Please do the crosswise member that closes each end of the robot's frame. One piece must serve both ends; we need 40 a year.

Datum is its middle, y to the left. Two rails of 25 mm square steel tube, 1.5 mm wall, butt against its inner face at y = ±257.5 and are welded on. The solar panel above is 540 wide, and the member ends flush with it. Push-in caps with a 21.7 mm square plug, 15 long, close its ends.

At the rear it carries a small pump on its outer face, with 4.2 mm tapping screws at y = −80 and −140. At the front it carries a deck on top, with the same screws at y = ±60. Two people lift the robot by these members, so take 235 N at the middle. It lives outdoors.

This is a beam between two welded rails, so I use the rails' own section: 25 mm square S355 tube with a 1.5 mm wall. The faces come flush, equal walls weld well, and the caps fit the bore. Sawn to 540 mm, it runs across the rail ends and leaves its own ends open for the caps.

Lifting gives 235 N x 515 mm / 4 = 30 N m at the middle. With a section modulus of 990 mm³, the rounded corners counted, that is 31 MPa, so the wall is set by welding and screws, not by strength.

To make one piece serve both ends, I drill both sets of holes in every tube: two in one side face at −80 and −140, two in the top at ±60. All are 3.3 mm, through one wall only, for the tapping screws to cut their thread. The pair that has no screw at a given end stays open and vents the tube once its caps are in; at the rear the panel's frame lies over it, unsealed. Rain can seep in there, and with no way out it would rust the tube from within, so I drill two 4 mm drain holes through the lower wall, at y = ±200. With only one of them, a robot parked 2° out of level could hold water 16 mm deep at the far cap; with one near each end, at most 2 mm stays. Powder coating follows the welding.

CAD program (build123d, mm):

```python
"""End tube. It lies along z, which is the brief's y (to the left); here x points to the robot's rear and y up."""

from functools import cache
from build123d import *

TUBE, TUBE_WALL, TUBE_R = 25, 1.5, 2.5  # square tube of frame and legs
WIDTH = 540
PILOT = {2.2: 1.7, 2.9: 2.3, 4.2: 3.3}  # for tapping screws
DECK_SCREW_Y = 60
PUMP_SCREW_Y = (-80, -140)
DRAIN_D, DRAIN_Y = 4, 200  # one near each end, as the robot seldom stands level
CUT = Mode.SUBTRACT


def stub(d, at, way, length, mode=Mode.ADD):
    """A cylinder that starts at a point and runs along a direction."""
    with Locations(Plane(at, z_dir=way).location):
        Cylinder(d / 2, length, align=(Align.CENTER, Align.CENTER, Align.MIN), mode=mode)


def square_tube(z0, z1):
    with BuildSketch(Plane.XY.offset(z0)) as section:
        RectangleRounded(TUBE, TUBE, TUBE_R)
        RectangleRounded(TUBE - 2 * TUBE_WALL, TUBE - 2 * TUBE_WALL, TUBE_R - TUBE_WALL, mode=CUT)
    extrude(section.sketch, amount=z1 - z0)


def drill_tube(rows):
    """Holes (d, z along the tube, the face's normal, through both walls or one)."""
    for d, z, face, both in rows:
        stub(d, Vector(face) * TUBE / 2 + Vector(0, 0, z), -Vector(face), TUBE if both else TUBE / 2, CUT)


END_TUBE_HOLES = [(PILOT[4.2], y, (1, 0, 0), False) for y in PUMP_SCREW_Y] + [(PILOT[4.2], s * DECK_SCREW_Y, (0, 1, 0), False) for s in (-1, 1)]  # those without a screw are vents
END_TUBE_HOLES += [(DRAIN_D, s * DRAIN_Y, (0, -1, 0), False) for s in (-1, 1)]  # let out the rain that seeps in through the vents


@cache
def make_end_tube():
    with BuildPart() as tube:
        square_tube(-WIDTH / 2, WIDTH / 2)
        drill_tube(END_TUBE_HOLES)
    return tube.part


result = make_end_tube()
```
